A carpet knife's slotted blade can lie at two depths, 8 mm apart. A rib stops it one way at each depth; this part must stop it the other way, and be switched by hand with the blade off. Datum: pivot axis at the face it lies on.

- Pivot: 3 mm journal. The pin's head is 2 mm above the face, with an O-ring of 1 mm cord beneath it, to be squeezed by about 20 %.
- Blade: between 3.2 and 3.6 mm above the face. Deep, its tail lies 2.75 mm behind the pivot; shallow, the rear end of its 6 mm slot lies 2.75 mm ahead.
- Leave 0.3 to 0.4 mm of play along the blade.
- Two posts, 2.4 mm in diameter and 1.5 mm high, 5.1 mm ahead of and behind the pivot and 3.9 mm to one side, end the half turn.
- The face is flat to 7.3 mm either way.
- Load: 100 N along the blade.
- 50,000 a year.

The two blade positions lie symmetrically about the pivot, so one peg on a crank serves both. With a 4 mm peg and a gap of 0.25 mm, the throw is 2.75 + 0.25 + 2 = 5 mm. The eye's slack on the journal adds 0.1 mm and the peg's draft 0.03 mm, so the blade can move 0.38 mm. A gap of 0.35 mm would let it move 0.48 mm, 0.08 mm too much.

The arm is 5.4 mm wide, so its side lies against a post at each end of the turn. It is 1.2 mm thick, which leaves 0.8 mm for the O-ring. The peg rises 4.6 mm, 1 mm past the blade's top, so that the blade can't ride over it, and its tip is chamfered to find the slot.

A push of 100 N, 3.4 mm up, tips the crank about its outer end and pulls up on the pin with about 45 N. At the peg's foot that bends the arm to roughly 45 x 3 / 1.3 = 104 MPa, which zinc carries. The narrower eye still needs a load test. I die cast it with draft, the 3.2 mm eye included, so nothing is machined.

The part in OpenSCAD (millimetres):

```openscad
// Depth stop.

$fn = 96;

BLADE_L = 57;
SLOT_L = 30;
BLADE_X = -54.7;
DEPTH_TRAVEL = 8;  // from the deep to the shallow setting
DRAFT = 2;
CORE_DRAFT = 3;
RIB_X = BLADE_X + DEPTH_TRAVEL / 2;
STOP_X = RIB_X + (BLADE_L + SLOT_L) / 4;
PEG_D = 4;
PEG_TOP = 1;
PEG_PLAY = 0.25;  // the play takes up the scatter of castings and blade; the eye's slack and the peg's draft add 0.13 to it
THROW = BLADE_X + BLADE_L / 2 + PEG_PLAY + PEG_D / 2 - STOP_X;
ARM_W = 5.4;
ARM_T = 1.2;
ARM_HOLE_D = 3.2;
STOP_SEAT = 3.6;

PEG_H = STOP_SEAT + PEG_TOP - ARM_T;
PEG_TAPER = 0.05;  // on the radius, over the peg's height
PEG_CHAMFER = 0.4;
eps = 0.01;

module arm() {
    hull()
        for (x = [0, THROW])
            translate([x, 0, 0])
                cylinder(h = ARM_T, r1 = ARM_W / 2, r2 = ARM_W / 2 - ARM_T * tan(DRAFT));
}

module peg() {
    r_top = PEG_D / 2 - PEG_TAPER;
    translate([THROW, 0, ARM_T])
        rotate_extrude()
            polygon([
                [0, -eps],
                [PEG_D / 2, -eps],
                [PEG_D / 2, 0],
                [r_top + PEG_TAPER * PEG_CHAMFER / PEG_H, PEG_H - PEG_CHAMFER],
                [r_top - PEG_CHAMFER, PEG_H],
                [0, PEG_H]
            ]);
}

module hole() {
    translate([0, 0, -eps])
        cylinder(
            h = ARM_T + 2 * eps,
            r1 = ARM_HOLE_D / 2 - eps * tan(CORE_DRAFT),
            r2 = ARM_HOLE_D / 2 + (ARM_T + eps) * tan(CORE_DRAFT)
        );
}

difference() {
    union() {
        arm();
        peg();
    }
    hole();
}
```
